The base frame of a drum filling machine needs a rail across it, between two side rails 100 mm high whose inner faces are 1,250 mm apart; measure from its left end and from mid-height. Two column supports, each 50 wide and 100 high, are welded to its rear face at 650 and 780 mm and press down with 6.4 kN together, while a load cell seat at each end of the front face, centred 60 mm in with its top at mid-height, brings up to 4.1 kN. It also carries a junction box on the rear face (four M5 screws, 188 x 70 mm apart, centred at 365 mm) and an M4 cable clip on the front face at 775 mm, stands over a floor that is hosed down, and is needed 40 times a year.

The rail is a beam with its load near the middle. Taken as pinned at both ends, the column supports give at most 6.4 kN x 1.25 m / 4 = 2.0 kN m, and the cell seats add 0.25 kN m. Rectangular tube 100 high, 50 wide and 5 thick has a section modulus of about 32 cm³, so the stress is some 71 MPa, well under the 235 MPa of S235.

The 100 mm height matches the side rails and the column supports, so all of them are welded face to face. Both ends are sawn square at 1,250 mm to fit between the side rails.

The 5 mm wall gives an M5 screw a full diameter of thread. The junction box and the clip are therefore screwed straight into tapped holes, with no nuts inside a closed tube. Mild steel is enough here because the rail is painted with the frame after welding.

CAD program (build123d, mm):

```python
"""Cross rail, drawn on end: z runs along it from its left end, y is up from mid-height and +x is its rear."""

from build123d import *

X = Vector(1, 0, 0)
Z = Vector(0, 0, 1)


def grid(dx, dy, x=0, y=0):
    """The four corners of a hole pattern."""
    return [(x + i * dx / 2, y + j * dy / 2) for i in (-1, 1) for j in (-1, 1)]


DECK = 1350
FRAME_TUBE = FRAME_W, FRAME_H, FRAME_WALL = 50, 100, 5
FRAME_IN = DECK / 2 - FRAME_W
CROSS_CLIP = 150
SUM_X = -260
SUM_MOUNTS = grid(188, 70)
BASE = (Align.CENTER, Align.CENTER, Align.MIN)


def at(x=0, y=0, z=0, up=Z, along=None):
    """A place whose z axis is `up`; on the rail's long faces its y axis points along +z."""
    return Location(Plane((x, y, z), x_dir=along or (X if abs(up.Z) > 0.5 else Z.cross(up)), z_dir=up))


def holes(d, depth, way, points):
    """Holes from each point along `way`."""
    with Locations(*[at(*p, up=way) for p in points]):
        Cylinder(d / 2, depth, align=BASE, mode=Mode.SUBTRACT)


def box_section(w, h, wall, length):
    """Hollow section along z, with the corner radii of cold-formed tube."""
    with BuildSketch() as section:
        RectangleRounded(w, h, 2 * wall)
        RectangleRounded(w - 2 * wall, h - 2 * wall, wall, mode=Mode.SUBTRACT)
    extrude(section.sketch, length)


with BuildPart() as rail:
    box_section(*FRAME_TUBE, 2 * FRAME_IN)
    holes(5, FRAME_WALL, -X, [(FRAME_W / 2, y, FRAME_IN + SUM_X + x) for x, y in SUM_MOUNTS])
    holes(4, FRAME_WALL, X, [(-FRAME_W / 2, 0, FRAME_IN + CROSS_CLIP)])

result = rail.part
```
